Each jewellery tray has two long sides, which tie its cross pieces and floor together; that makes 3,000 a year. The tray is lifted by its middle cross piece with up to 0.5 kg inside, and stands in a well 162.5 × 103 mm with its outer faces 101 mm apart. Five cross pieces, each 5 mm thick, stand at 38.875 mm pitch about the tray's middle, and their ends reach to 3 mm from this side's outer face. The outermost two close the tray's ends and are 18 mm tall. The floor is 3 mm thick, level with the tray's underside, and its edge also lies 3 mm from the outer face. In use the tray rests on a ledge that may reach only 2 mm under this side.

All the joints are on one face, so the side can lie on its outer face and be routed in one set-up. It is maple, 160.5 × 18 × 5 mm, which leaves 1 mm of play at each end of the well.

Five housings, 5.1 mm wide and 2 deep, take the cross pieces with 0.1 mm for glue. They run the full height, so the cutter leaves no blind corners. The outermost two are open at the ends, and the end pieces finish flush there. Behind each housing 3 mm of wood remains.

A rebate 3 mm high and 2 deep along the lower edge takes the floor. The floor hangs on glue here, but its edges on the two sides offer about 2 × 150 × 3 = 900 mm² for 5 N. The outer 3 mm runs down to the underside, and that strip is what rests on the ledge.

CAD program (CadQuery, mm):

```python
"""Tray side. It lies on its outer face, with five housings and the floor's rebate uppermost."""

import cadquery as cq

LENGTH = 190.5
WALL = 8
GLUE = 0.1  # glue line
INSIDE_L = LENGTH - 2 * WALL
LINER_T = 6
TRAY_H = 18
TRAY_T = 5
TRAY_PLAY = 1
BAYS = 4
HOUSING = 2
TRAY_FLOOR_T = 3
WELL_L = INSIDE_L - 2 * LINER_T
TRAY_L = WELL_L - 2 * TRAY_PLAY
BAY_PITCH = (TRAY_L - TRAY_T) / BAYS
HOUSING_W = TRAY_T + GLUE

result = (
    cq.Workplane("XY")
    .box(TRAY_L, TRAY_H, TRAY_T, centered=(True, True, False))
    .faces(">Z")
    .workplane()
    .tag("top")
    .rarray(BAY_PITCH, 1, BAYS + 1, 1)
    .rect(HOUSING_W, TRAY_H)
    .cutBlind(-HOUSING)
    .workplaneFromTagged("top")
    .moveTo(0, -TRAY_H / 2)
    .rect(TRAY_L, 2 * TRAY_FLOOR_T)
    .cutBlind(-HOUSING)
)
```
